Design the moving liquid chamber of an air-driven pump for pure isopropanol and PGMEA. Air outside squeezes it; rods from the other end stretch it again. Heights are from the floor of its recess in the pump body, at mid stroke, in mm.

- **Recess:** 96.1 across, 8 deep. Half rings 4 thick with a 76.4 hole hold the chamber down and come off for service. The joint must stay tight if the material creeps.
- **Drive plate:** from 58 to 67, threaded M80 x 1.5 right through. Its outer face hits the end stop, and nothing may stand beyond it.
- **Inside:** check valves fill a 65 circle up to 16 high.
- **Outside:** the rods leave a 106 circle free.

Stroke is 6 each way and must displace at least 60 mL. While pumping, air and liquid pressure nearly balance, up to 5 bar. At full rate it makes 75 cycles a minute, 39 million a year. 15 to 40 °C. Quantity: 120 a year.

PTFE suits both solvents and stands repeated bending well. The whole chamber is turned from one rod, so liquid and air are parted without a weld.

- **Diameters:** 70 bore and 96 outside. The bore clears the check valves by 2.5 mm and the outside clears the rods by 5. On the mean diameter of 83 the stroke moves 5,411 mm² × 12 mm = 65 mL.
- **Folds:** eight, with webs 1.6 thick and 10 mm long. Sixteen webs share the 6 mm, so each bends by 0.375 mm. A gap lies between two webs and narrows at its open edge by up to 0.75 mm of its 1.1; 0.35 mm is left, so they never close. Bending stress is about 3 × 400 × 1.6 × 0.375 / 10² = 7 MPa. Life is still to be tested.
- **Flange:** 96 across and 8 thick, with an O-ring groove round its edge. A radial seal does not depend on clamping force, so creep does not open it.
- **Neck:** 76 across, for the half rings.
- **Head:** solid, 10.6 thick, threaded M80 x 1.5 above a shoulder. It ends 0.2 mm below the plate's face, so the plate takes the stop.

CAD program (build123d, mm):

```python
"""Bellows."""

from build123d import *

PUMP_BODY = 38
BELLOWS_SEAT, BELLOWS_D, BELLOWS_NECK, BELLOWS_BORE, BELLOWS_END, BELLOWS_THREAD = 30, 96, 76, 70, 89, 80
DRIVE_HUB, BELLOWS_RELIEF = 1, (77.5, 2.25)  # the relief's root and width
BELLOWS_SHOULDER = BELLOWS_END - DRIVE_HUB - BELLOWS_SEAT
FLANGE_T, FLANGE_GROOVE = PUMP_BODY - BELLOWS_SEAT, (93, 2.6)
FOLDS, FOLD_PITCH, FOLD_WALL, FOLD_RIM, FIRST_FOLD = 8, 5.4, 1.6, 1.5, 14.6
DRIVE_PLATE_T = 8
CUT = Mode.SUBTRACT


def outline(*corners):
    """A closed sketch through (x, y) or (x, y, radius); a negative radius is a chamfer."""
    with BuildSketch() as sketch:
        Polygon(*[corner[:2] for corner in corners], align=None)
        for x, y, radius in [corner for corner in corners if len(corner) == 3]:
            vertex = sketch.vertices().sort_by_distance((x, y, 0))[0]
            fillet(vertex, radius) if radius > 0 else chamfer(vertex, -radius)
    return sketch.sketch


def turned(*profile, mode=Mode.ADD):
    """Revolves a profile of (radius, z) about Z."""
    revolve(Plane.XZ * outline(*profile), Axis.Z, mode=mode)


def ring(inner, outer, z0, z1, mode=Mode.ADD):
    turned((inner / 2, z0), (outer / 2, z0), (outer / 2, z1), (inner / 2, z1), mode=mode)


def seal_groove(groove, z):
    root, width = groove
    ring(root, root + 2 * width, z - width / 2, z + width / 2, CUT)


def fold_gaps(first, count):
    return [(z, z + FOLD_PITCH / 2 - FOLD_WALL) for z in (first + k * FOLD_PITCH / 2 for k in range(count))]


def folds(inner, outer, gaps):
    """Cuts a tube into a bellows."""
    for gap in gaps[::2]:
        ring(inner - 2, outer - 2 * FOLD_RIM, *gap, CUT)
    for gap in gaps[1::2]:
        ring(inner + 2 * FOLD_RIM, outer + 2, *gap, CUT)


FOLD_GAPS = fold_gaps(FIRST_FOLD, 2 * FOLDS)  # inside and outside in turn

inner, outer, neck, crest = BELLOWS_BORE / 2, BELLOWS_D / 2, BELLOWS_NECK / 2, BELLOWS_THREAD / 2
end, first, last = BELLOWS_SHOULDER, FIRST_FOLD - FOLD_WALL, FOLD_GAPS[-1][1]
top, (root, relief) = end + DRIVE_HUB + DRIVE_PLATE_T - 0.2, BELLOWS_RELIEF
with BuildPart() as part:
    turned((inner, 0), (outer, 0, -0.5), (outer, FLANGE_T), (neck, FLANGE_T), (neck, first), (outer, first), (outer, end), (crest, end), (crest, top, -1), (0, top), (0, last), (inner, last))
    seal_groove(FLANGE_GROOVE, FLANGE_T / 2)
    ring(root, BELLOWS_D, end, end + relief, CUT)
    folds(BELLOWS_BORE, BELLOWS_D, FOLD_GAPS)

result = part.part
```
